- Joins a robot's forearm tube to its wrist housing, which must come off for service.
- Datum: the plane where the seam's recess ends on the forearm side; the wrist lies on the minus side.
- Wrist: a socket with a 60 mm bore and a flat rim 81 mm across, its face at −5.5 mm. A radial slot in the rim takes a 3 mm dowel, 33.5 mm off the axis.
- A two-piece V-clamp, with a 15° flank behind this part's rim and a flat face behind the socket's, pulls both rims together with about 27 kN. It needs a neck of 75 mm behind the rim.
- Tube: its face at +8 mm, outside 102 mm, bore 96 mm for 26 mm; bonded, with three 4 mm pins 12.5 mm inside it, 60° apart. Seen from the tube, the middle one is 90° clockwise from the dowel.
- Torque and bending: about 107 N m. Cables pass through.
- 40 a year.

One side must open and the other never does, so this ring has a clamped rim at one end and a bonded lap at the other. All working faces are round and on one axis, which makes it a turned part, from thick 6061-T6 tube.

Toward the wrist, a 59.9 mm spigot centres it in the socket. The 81 mm rim behind has a 15° flank and is 2.75 mm thick at the neck. The clamp's 27 kN shears it over π × 75 × 2.75 = 648 mm², or 42 MPa. A dowel hole in the rim's face sets the angle and leaves centring to the spigot.

Toward the tube, a lap 95.85 mm across and 25 mm long leaves 0.15 mm on the diameter for epoxy. Its wall is 3 mm, with three holes that grip the pins.

A 5 mm web joins the two diameters, and its 50 mm bore passes the cables.

The part in CadQuery (millimetres):

```python
"""Forearm end."""

import math
import cadquery as cq

GRIP = 0.02
SEAM_PLAY = 0.1
LINK_GLUE = 0.15
SEAM_FLANK = 15
EDGE = 0.5

d = 102  # housing
band = 11  # width of the seam between two links; they meet in its middle
collar = 81  # the two rims that the seam's clamp draws together
neck = 75  # behind each rim
spigot = 60  # centres one link in the other
web = 6  # carries the neck out to the link's wall
seam_dowel = (3, 8)  # diameter and length

mate = -band / 2  # where the two rims of a seam meet
rim = band / 4  # their thickness at the neck
bore = spigot - 10  # of a spigot

FORE_END = 8
LAP = 25
FORE_BORE = 96
LAP_PIN, LAP_PIN_ANGLES = (4, 8), (-60, 0, 60)  # diameter and length; angles from the x axis. They clock the bonded lap and back its epoxy

# The height of the wedge behind a spigot's rim, at the collar
flank = mate + rim - (collar - neck) / 2 * math.tan(math.radians(SEAM_FLANK))
spigot_tip = mate - rim - 1

# z = 0 at the outer edge of its seam
spigot_r = (spigot - SEAM_PLAY) / 2
lap_r = (FORE_BORE - LINK_GLUE) / 2
inner_r = lap_r - 3
end = FORE_END + LAP

outline = [
    (bore / 2 + 0.3, spigot_tip),
    (spigot_r - EDGE, spigot_tip),
    (spigot_r, spigot_tip + EDGE),
    (spigot_r, mate),
    (collar / 2, mate),
    # the rim, with the wedge for the clamp
    (collar / 2, flank),
    (neck / 2, mate + rim),
    (neck / 2, 0),
    (d / 2 - 0.3, 0),
    (d / 2, 0.3),
    (d / 2, FORE_END),
    (lap_r, FORE_END),
    (lap_r, end - 1),
    (lap_r - 1, end),
    (inner_r + EDGE, end),
    (inner_r, end - EDGE),
    (inner_r, web - 1 + 3),
    (inner_r - 3, web - 1),
    (bore / 2, web - 1),
    (bore / 2, spigot_tip + 0.3),
]
piece = cq.Workplane("XZ").polyline(outline).close().revolve(360, (0, 0), (0, 1))

# The dowel's seat; it ends in the drill's point
dowel_d = seam_dowel[0] - GRIP
dowel_depth = band / 2 + 0.5
dowel_hole = (
    cq.Workplane("XZ", origin=(0, (spigot + seam_dowel[0]) / 2 + 2, mate))
    .polyline([(0, -0.5), (dowel_d / 2, -0.5), (dowel_d / 2, dowel_depth), (0, dowel_depth + 0.3 * dowel_d)])
    .close()
    .revolve(360, (0, 0), (0, 1))
)
piece = piece.cut(dowel_hole)

# The pins' holes in the lap
pin_hole = (
    cq.Workplane("YZ", origin=(FORE_BORE / 2 + 0.5, 0, FORE_END + LAP / 2))
    .circle((LAP_PIN[0] - GRIP) / 2)
    .extrude(-5)
)
for angle in LAP_PIN_ANGLES:
    piece = piece.cut(pin_hole.rotate((0, 0, 0), (0, 0, 1), angle))

result = piece
```
